- The side rail of a die-spray head. It feeds four spray nozzles and eight blow tubes, and joins the head's top and bottom blocks, 289.8 mm apart, with a 0.4 mm gasket at each end.
- Datum: top end, centre line, nozzle face.
- Top block: ports 18 mm behind the nozzle face, at 0 (liquid, to one rail only), +14 (pilot air), -14 (atomising air) and ±26 (blow air, 10 mm wide). Bottom block: only a liquid port, at 0, which links the two rails. Both blocks' screw holes, for M5, are 7 mm behind the nozzle face at ±11.
- Nozzles: centred 59 mm down, then every 62. Each is 66 wide and 32 high, with ports at 0 and ±14 and M4 screws at (-22, +11) and (+22, -11).
- Blow tubes: M10 x 1 fittings.
- Cover plates on both sides: M4 screws 94 and 197 mm down, 8 mm behind the nozzle face.
- 6 bar; atomising air must reach the nozzles below liquid pressure.
- Hot, wet spray. 400 a year.

Five passages run the whole length. Drilled at 8 mm they would be 36 diameters deep, ten times in every head. An extrusion brings them along, and 400 bars use about 116 m a year. 6063 suits a hollow section.

The section is 76 x 25 mm, with 3 mm behind the galleries and 6 between them. At 6 bar the thin wall sees at most 0.6 x (7² + 4²)/(7² - 4²) = 1.2 MPa, at the bore; threads set the depth in front.

All cross-holes for nozzles and tubes come from the nozzle face. Liquid and pilot feeds are 4 mm. The atomising feeds are only 2 mm, which throttles that air below the liquid's pressure. Blow fittings sit at ±28, 26 mm below each nozzle centre, so their hexagons fit between the bodies.

The ends are tapped M5 and the sides M4. Anodising follows all drilling, so the ports are protected too.

CAD program (FreeCAD, mm):

```python
"""Manifold bar, where it stands in the head: its top end lies at z = -202, its centre line at y = 0, and its nozzle face at x = 91, looking to +x."""

import math
import FreeCAD as App
import Part
from FreeCAD import Vector

PITCH = {3: 0.5, 4: 0.7, 5: 0.8, 6: 1.0, 8: 1.25, 10: 1.5, 12: 1.75, 16: 2.0}  # ISO 261
DRILL_POINT = math.tan(math.radians(20)) / 2  # length of a 140 degree point, in diameters


def spot(axis, level, uv=(0, 0)):
    """The point at level on an axis; uv are the other two coordinates, in the order x, y, z."""
    u, v = uv
    return {"x": Vector(level, u, v), "y": Vector(u, level, v), "z": Vector(u, v, level)}[axis[-1]]


def toward(way):
    """The unit vector of "+x", "-y" and so on."""
    return spot(way, -1 if way[0] == "-" else 1)


def grid(us, vs):
    return [(u, v) for u in us for v in vs]


def both(size):
    return -size, size


def drilled(way, level, spots, d, depth):
    """Tools for like drilled holes in the face at level, which looks that way."""
    down = toward(way) * -1
    tools = []
    for uv in spots:
        p = spot(way, level, uv)
        point = Part.makeCone(d / 2, 0, DRILL_POINT * d, p + down * depth, down)
        tools.append(Part.makeCylinder(d / 2, depth, p, down).fuse(point))
    return tools


def tapped(way, level, spots, m, depth, pitch=0):
    """Tools for like blind tapped holes; m and depth are the thread's."""
    thread_pitch = pitch or PITCH[m]
    pilot = round((m - thread_pitch) * 20) / 20
    down = toward(way) * -1
    drills = drilled(way, level, spots, pilot, depth + 3 * thread_pitch)
    return [
        drill.fuse(Part.makeCylinder(m / 2, depth, spot(way, level, uv), down))
        for drill, uv in zip(drills, spots)
    ]


HEAD_HALF = 91
HEAD_DEEP = 38
BAR_TOP, BAR_END, BAR_WIDE, GALLERY_X = -202, -491, 25, 73
BLOW, AIR, LIQUID, PILOT = both(28), -14, 0, 14  # where the galleries lie across a bar
GALLERIES = grid([GALLERY_X], (*BLOW, AIR, LIQUID, PILOT))
GALLERY = 8
BAR_SCREWS = grid([84], both(11))
ROW_PITCH = 62
NOZZLE_ROWS = [-261 - ROW_PITCH * k for k in range(4)]
TUBE_ROWS = [z - 26 for z in NOZZLE_ROWS]
NOZZLE_SCREWS = [(-22, 11), (22, -11)]
FACE_SCREW_X, FACE_SCREW_ROWS = 83, [-193 - 103 * k for k in range(4)]

BAR_CUTS = [
    # nozzle feeds
    drilled("+x", HEAD_HALF, grid((LIQUID, PILOT), NOZZLE_ROWS), 4, 16),
    # air jets
    drilled("+x", HEAD_HALF, grid([AIR], NOZZLE_ROWS), 2, 15),  # they keep the mixing chambers below the liquid's pressure
    # nozzle screws
    tapped("+x", HEAD_HALF, [(y, row + z) for row in NOZZLE_ROWS for y, z in NOZZLE_SCREWS], 4, 12),
    # tube nuts
    tapped("+x", HEAD_HALF, grid(BLOW, TUBE_ROWS), 10, 9, pitch=1),
    # tube feeds
    drilled("+x", HEAD_HALF, grid(BLOW, TUBE_ROWS), 5, 17),
]
BAR_EDGE_HOLES = [
    # face plate screws
    tapped("-y", -HEAD_DEEP, grid([FACE_SCREW_X], FACE_SCREW_ROWS[1:3]), 4, 6),
    tapped("+y", HEAD_DEEP, grid([FACE_SCREW_X], FACE_SCREW_ROWS[1:3]), 4, 6),
    # end screws
    tapped("+z", BAR_TOP, BAR_SCREWS, 5, 12),
    tapped("-z", BAR_END, BAR_SCREWS, 5, 12),
]

length = BAR_TOP - BAR_END
bar = Part.makeBox(BAR_WIDE, 2 * HEAD_DEEP, length, Vector(HEAD_HALF - BAR_WIDE, -HEAD_DEEP, BAR_END))
bar = bar.makeFillet(1, [e for e in bar.Edges if abs(e.BoundBox.ZLength - length) < 0.01])
bar = bar.cut([Part.makeCylinder(GALLERY / 2, length, Vector(x, y, BAR_END)) for x, y in GALLERIES])
for tools in BAR_CUTS + BAR_EDGE_HOLES:
    bar = bar.cut(tools)

result = bar.removeSplitter()
Part.show(result)
```
